The coils of this motor are wound tight in the slots of a steel core, and this piece keeps the wire off the steel. The drive's bus is 325 V, and the insulation must be class F.

The core is 68 mm long with twelve poles, 30° apart. Measured along a pole from the shaft's axis, a slot starts behind the pole's shoe at 34 mm and ends at 45.5 mm. Poles are 6.5 mm wide and shoes 13.2 mm. Slot corners are R1. On each end of the core lies a 3 mm plastic plate with matching slots, 0.05 mm wider all round, which has nothing else to locate it.

The mouth must stay open for the winding needle. After winding, a wedge of 0.5 mm sheet is pushed in under the coils; its wings lie on this piece and shut the mouth. Twelve a motor makes 120,000 a year.

One strip lines the whole slot, from one shoe's tip round the bottom to the other's, so there is no seam under the wire. The mouth is left free for the needle.

It is polyester laminate of class F, a film between resin-treated fleeces, as bare polyester film is only class B. It is 0.5 mm thick. That is stiff enough to hold its shape while the wire is laid, yet thin enough for heat to pass into the pole. The strip is creased as it is drawn through a hot die and then cut to length, which suits a constant section at 120,000 a year. Its outer corners are R1 like the slot's, and the inner ones R0.5.

The length is 74 mm: the core's 68 and 3 mm more at each end. The ends pass through the plastic plates. There they locate the plates and add 3 mm of creepage between wire and core.

At the mouth the strip ends flush with the shoes' tips, and its edge alone would leave 0.5 mm between wire and steel. The wedge's wings lap the strip by 2.35 mm there, so the motor must not be run without its wedges.

The part in FreeCAD (millimetres):

```python
"""Slot liner. It lines the slot that lies about +x, from one shoe's tip round to the other's."""

import math
import FreeCAD as App
import Part
from FreeCAD import Vector

SHEET_T, STATOR_SHEETS = 0.5, 136
POLES, POLE_W = 12, 6.5
SHOE_W, SHOE_BACK, YOKE = 13.2, 34, 45.5  # the last two from the axis, along the pole
SLOT_R = 1
LINER_T = 0.5
PLATE_T = 3
CORE_L = STATOR_SHEETS * SHEET_T
LINER_L = CORE_L + 2 * PLATE_T
POLE_PITCH = 360 / POLES


def cos(degrees):
    return math.cos(math.radians(degrees))


def turned(point, degrees):
    return App.Rotation(Vector(0, 0, 1), degrees).multVec(Vector(*point))


def slot_corners(lining=0):
    """A winding slot that lies about +x, from its mouth round to its mouth, inside a lining."""
    back, side, yoke = SHOE_BACK + lining, POLE_W / 2 + lining, YOKE - lining
    half = [turned((x, y, 0), -POLE_PITCH / 2) for x, y in ((back, SHOE_W / 2), (back, side), (yoke, side))]
    return [*half, Vector(yoke / cos(POLE_PITCH / 2), 0, 0), *[Vector(p.x, -p.y, 0) for p in reversed(half)]]


def rounded(shape, corners, radius):
    """The liner with its upright edges at these corners rounded."""
    middles = [p + Vector(0, 0, LINER_L / 2) for p in corners]
    edges = [e for e in shape.Edges if any(e.CenterOfMass.distanceToPoint(m) < 0.01 for m in middles)]
    return shape.makeFillet(radius, edges)


outer = slot_corners()
inner = slot_corners(LINER_T)
profile = Part.makePolygon([*outer, *reversed(inner), outer[0]])
liner = Part.Face(profile).extrude(Vector(0, 0, LINER_L))
liner = rounded(liner, outer[1:-1], SLOT_R)
liner = rounded(liner, inner[1:-1], SLOT_R - LINER_T)

result = liner
Part.show(result)
```
